- Carries the tyre of a small combat robot's front wheel, which a belt drives.
- Datum, mm: face of the axle's boss on the body, with distances measured outward.
- Axle: fixed screw with a Ø6 shoulder; its head, Ø10 × 4.5, begins at 20.
- Two brass bushes run on it: Ø8 outside, 7 long, with flanges Ø10 × 1.8.
- Belt: round, 4 mm, centred at 4. It arrives up to 10° out of line. The rear pulley's pitch radius is 27.5, and the rear wheel's mean radius 51.4.
- Tyre: rubber ring, glued on, 35 inside, 41 outside, from 8.3 to 28.3. Side knocks try to push it off outward.
- Load: up to 30 N, under the tyre's middle.
- Two needed a year.

The tyres must keep pace with the rear ones, which asks for a pitch radius of 27.5 × 20.5 / 51.4 = 11 mm. At that size pulley and wheel can be one piece, so no joint has to carry the belt's pull. One ABS print does it, and the bore is reamed afterwards so that both bushes line up.

The bushes sit at the two ends of a 16 mm bore. With their flanges they leave 0.2 mm of play at the boss and 0.2 at the screw's head. The outer one ends almost under the tyre's middle, so the load hardly tilts the wheel.

Outside the pulley the hub opens into a cup with a 2 mm rim and a 3 mm floor. The screw's head lies inside it, shielded from knocks. A lip, 1 mm proud of the seat, keeps the tyre from being pushed outward. The belt groove has flared sides, because the belt comes in at a slant.

The part in OpenSCAD (millimetres):

```openscad
// Front hub. Z is the distance from the robot's middle; the brief's datum, the face of the axle's boss, is at Z = 90.

$fn = 96;

AXLE_BOSS_X = 89;
BUSH_D = 8;
BUSH_FLANGE_T = 1.8;
LIP_H = 1.4;
FRONT_R = 20.5;
FRONT_TYRE_T = 3;
FRONT_TYRE_X = [98.3, 118.3];
FRONT_SEAT_X = AXLE_BOSS_X + 1;
FRONT_HEAD_X = 110;
FRONT_BELT = 94;
FRONT_PITCH_R = 11;
BELT_D = 4;
FRONT_FLANGE_R = FRONT_PITCH_R + 2.3;
END_PLAY = 0.2;
FRONT_HUB_X = [FRONT_SEAT_X + 0.4, FRONT_HEAD_X - END_PLAY - BUSH_FLANGE_T];

rim = FRONT_R - FRONT_TYRE_T;
inner = FRONT_TYRE_X[0];
outer = FRONT_TYRE_X[1];
near = FRONT_HUB_X[0];
far = FRONT_HUB_X[1];
recess = FRONT_SEAT_X + END_PLAY + BUSH_FLANGE_T;
flange = FRONT_FLANGE_R;
fillet_r = 2;

function polar(centre, length, angle) = centre + length * [cos(angle), sin(angle)];

function arc(centre, r, start, end, steps = 24) =
    [for (i = [0 : steps]) polar(centre, r, start + (end - start) * i / steps)];

// The hub's (r, z) outline.
module outline() {
    polygon(concat(
        [[BUSH_D / 2, recess], [5.4, recess], [5.4, near], [flange, near],
         [flange, inner - 0.5], [rim, inner], [rim, outer], [rim + 1, outer],
         [rim + 0.6, outer + LIP_H], [rim - 2, outer + LIP_H]],
        arc([rim - 2 - fillet_r, inner + 3 + fillet_r], fillet_r, 0, -90),
        arc([7 + fillet_r, inner + 3 + fillet_r], fillet_r, 270, 180),
        [[7, far], [BUSH_D / 2, far]]
    ));
}

// Outline of a round-bottomed groove with flared sides.
module belt_groove(pitch_r, z) {
    seat = [pitch_r, z];
    flare = 15;
    polygon(concat(
        arc(seat, BELT_D / 2, 90 + flare, 270 - flare, 48),
        [polar(polar(seat, BELT_D / 2, 270 - flare), 3, -flare),
         polar(polar(seat, BELT_D / 2, 90 + flare), 3, flare)]
    ));
}

module hub() {
    rotate_extrude()
        difference() {
            outline();
            belt_groove(FRONT_PITCH_R, FRONT_BELT);
        }
}

hub();
```
